- Keeps coolant that drips from the deck off the control board of a bench instrument.
- Datum: middle of the board, on the base plate's top; x forward, z up. The board covers x ±56, y ±82 mm. Its leads come in from both sides and the front.
- Fixing points in the base plate: M4 threads at x = 109, y = ±72. Two rubber buffers at x = −63, y = ±72 end at z = 82.
- A computer, 23 mm high, fills x 63 to 135, y ±50.
- Other units stand beyond y = +90 and y = −92. A motor hangs down to z = 159.
- The deck above ends at x = 96. Air enters through the base plate behind x = −83; water may run that way.
- It must come out by the front with the control board's leads plugged in.
- 300 a year.

The board has to be roofed, yet the roof must leave forwards over plugged leads. So only the front is screwed, and the back just rests on the two buffers. I cut it from 2 mm steel DC01 by laser, bend it and zinc it.

The roof is 176 mm wide, 6 mm past the board on each side, and its sides stay open for the leads. It falls 5° to the rear, where an 8 mm lip turns down and sheds the water toward the air inlet.

At the front, a wall comes down on two legs 32 mm wide. The arch between them, 112 mm wide, passes the leads and clears the 100 mm wide computer. The feet run forward past the computer's flanks, so that both screws lie 13 mm ahead of the deck's edge, where a driver reaches them. The feet are bent first, in one stroke, then wall and lip.

The part in FreeCAD (millimetres):

```python
"""Splash guard. A roof over the control board. What drips from the deck runs off its back, toward the air inlet in the base plate.
Its back only rests on two buffers, so that it goes in and comes out by the front, over the plugged board.
Origin on the base plate's top, 316 behind the middle of the board; x forward, z up."""

import math
import FreeCAD as App
import Part
from FreeCAD import Vector

GUARD_REAR, GUARD_FRONT, GUARD_HALF, GUARD_HIGH, GUARD_SLOPE = 246, 375, 88, 81, 5  # inside sizes
GUARD_LEG = 32
GUARD_REACH = 50
GUARD_LIP = 8
GUARD_SCREWS = [(GUARD_FRONT + GUARD_REACH, side * (GUARD_HALF - GUARD_LEG / 2)) for side in (-1, 1)]
STEEL_T = 2


def tan(degrees):
    return math.tan(math.radians(degrees))


def polar(r, degrees):
    return r * math.cos(math.radians(degrees)), r * math.sin(math.radians(degrees))


CLEAR = {2: 2.4, 3: 3.4, 4: 4.5, 5: 5.5, 8: 8.5}


def bend(hinge, radius, start, end):
    """Three points of an arc around the hinge, in the side view."""
    points = []
    for degrees in (start, (start + end) / 2, end):
        x, z = polar(radius, degrees)
        points.append(hinge + Vector(x, 0, z))
    return points


t, half = STEEL_T, GUARD_HALF
normal = 90 + GUARD_SLOPE  # direction of the roof's normal in the side view

# Middles of the bends, on the side at -y
rear_z = GUARD_HIGH - polar(t, GUARD_SLOPE)[0]
front_z = rear_z + (GUARD_FRONT - GUARD_REAR - 2 * t) * tan(GUARD_SLOPE)
rear = Vector(GUARD_REAR + t, -half, rear_z)
front = Vector(GUARD_FRONT - t, -half, front_z)
foot = Vector(GUARD_FRONT + 2 * t, -half, 2 * t)
toe = foot.x + GUARD_REACH + 3
lip = rear_z - GUARD_LIP

# The folded sheet from the side: bends and corners, joined by straight lines
outline = [
    [Vector(GUARD_REAR - t, -half, lip)],
    bend(rear, 2 * t, 180, normal),
    bend(front, 2 * t, normal, 0),
    bend(foot, t, 180, 270),
    [Vector(toe, -half, t)],
    [Vector(toe, -half, 0)],
    bend(foot, 2 * t, 270, 180),
    bend(front, t, 0, normal),
    bend(rear, t, normal, 180),
    [Vector(GUARD_REAR, -half, lip)],
]
edges = []
for points, following in zip(outline, outline[1:] + outline[:1]):
    if len(points) == 3:
        edges.append(Part.Arc(*points).toShape())
    edges.append(Part.LineSegment(points[-1], following[0]).toShape())
guard = Part.Face(Part.Wire(edges)).extrude(Vector(0, 2 * half, 0))

# an arch for the leads, which passes over the computer
arch_half, arch_top = half - GUARD_LEG, front_z - 20
arch = Part.makeBox(toe - GUARD_FRONT + 2, 2 * arch_half, arch_top + 1, Vector(GUARD_FRONT - 1, -arch_half, -1))
arch = arch.makeFillet(8, [
    e for e in arch.Edges
    if abs(e.CenterOfMass.z - arch_top) < 0.01 and abs(abs(e.CenterOfMass.y) - arch_half) < 0.01
])
guard = guard.cut(arch)

# round corners of the lip and the feet
corners = [
    e for e in guard.Edges
    if (abs(e.CenterOfMass.x - toe) < 0.01 and abs(e.CenterOfMass.z - t / 2) < 0.01)
    or (abs(e.CenterOfMass.x - (GUARD_REAR - t / 2)) < 0.01 and abs(e.CenterOfMass.z - lip) < 0.01)
]
guard = guard.makeFillet(2, corners)

for x, y in GUARD_SCREWS:
    guard = guard.cut(Part.makeCylinder(CLEAR[4] / 2, t + 2, Vector(x, y, -1)))

result = guard
Part.show(result)
```
